At the left end of a sawhorse's top bar, a stop must keep pipes and boards from rolling off, yet turn away so that wide sheets lie flat. The bar is 25 mm square with 3 mm corner radii. The stop turns on a 6 mm shoulder in the middle of the bar's rear face, 21 mm from the end, and a friction washer holds it 0.9 mm off that face. Taking this axis as datum, its working face must stand in line with it, facing the bar's middle, and rise at least 15 mm above the bar. The work pushes outward with 50 N, at worst on the tip, and the friction washer can't hold that. Made 60,000 times a year, for outdoor use.

The push has to end on the bar, so the stop has a lip bent under it. The lip lies 16.5 to 25.5 mm from the axis towards the bar's middle. An outward push on the finger lifts it against the underside with about 50 × 34.5/21 = 82 N.

The finger is 12 mm wide with a round end and rises 22 mm above the bar. In 2 mm S235 the lip sees at most 82 × 9/6 = 123 MPa.

To clear the top, the finger turns inward. At 90° its edge lies 12 mm above the axis, 0.5 mm under the top face. It can swing on to about 106°, where the lip meets the underside again. A 7 mm radius on the heel keeps that corner about 0.15 mm below the top face there; a square one would stand 1.5 mm proud.

The 6.3 mm hole turns freely on the shoulder. It is stamped, then zinc plated.

The part in CadQuery (millimetres):

```python
"""Left stop."""

import cadquery as cq

TUBE = 25
SHEET, CORNER_R = 2, 3
S235_R = 2  # inside radius of bends in S235 strip
PIVOT_HOLE = 6.3
STOP_W = 12
STOP_RISE = 22
STOP_BASE, STOP_HEEL_R = 18, 7  # behind the bar
LIP_FROM, LIP_TO, LIP_REACH = 16.5, 25.5, 10


def make_right_stop():
    """An upright finger; the lip under the bar takes the push of the work."""
    base = (
        cq.Workplane("XY")
        .center((STOP_W - LIP_TO) / 2, 0)
        .rect(STOP_W + LIP_TO, STOP_BASE)
        .extrude(SHEET)
        .edges("|Z and >X and <Y")
        .fillet(STOP_HEEL_R)
        .edges("|Z and <X and >Y")
        .fillet(CORNER_R)
    )
    finger = (
        cq.Workplane("XY")
        .center(STOP_W / 2, (TUBE / 2 + STOP_RISE) / 2)
        .slot2D(TUBE / 2 + STOP_RISE, STOP_W, 90)
        .extrude(SHEET)
    )

    y = -TUBE / 2  # face of the lip towards the bar
    outer_r = S235_R + SHEET
    lip = (
        cq.Workplane("YZ", origin=(-LIP_TO, 0, 0))
        .moveTo(-STOP_BASE / 2, 0)
        .lineTo(y + S235_R, 0)
        .tangentArcPoint((-outer_r, outer_r))
        .lineTo(y - SHEET, LIP_REACH)
        .lineTo(y, LIP_REACH)
        .lineTo(y, outer_r)
        .tangentArcPoint((S235_R, -S235_R))
        .lineTo(-STOP_BASE / 2, SHEET)
        .close()
        .extrude(LIP_TO - LIP_FROM)
    )

    pivot = cq.Workplane("XY").circle(PIVOT_HOLE / 2).extrude(SHEET)
    return base.union(finger).union(lip).cut(pivot)


result = make_right_stop().mirror("YZ")
```
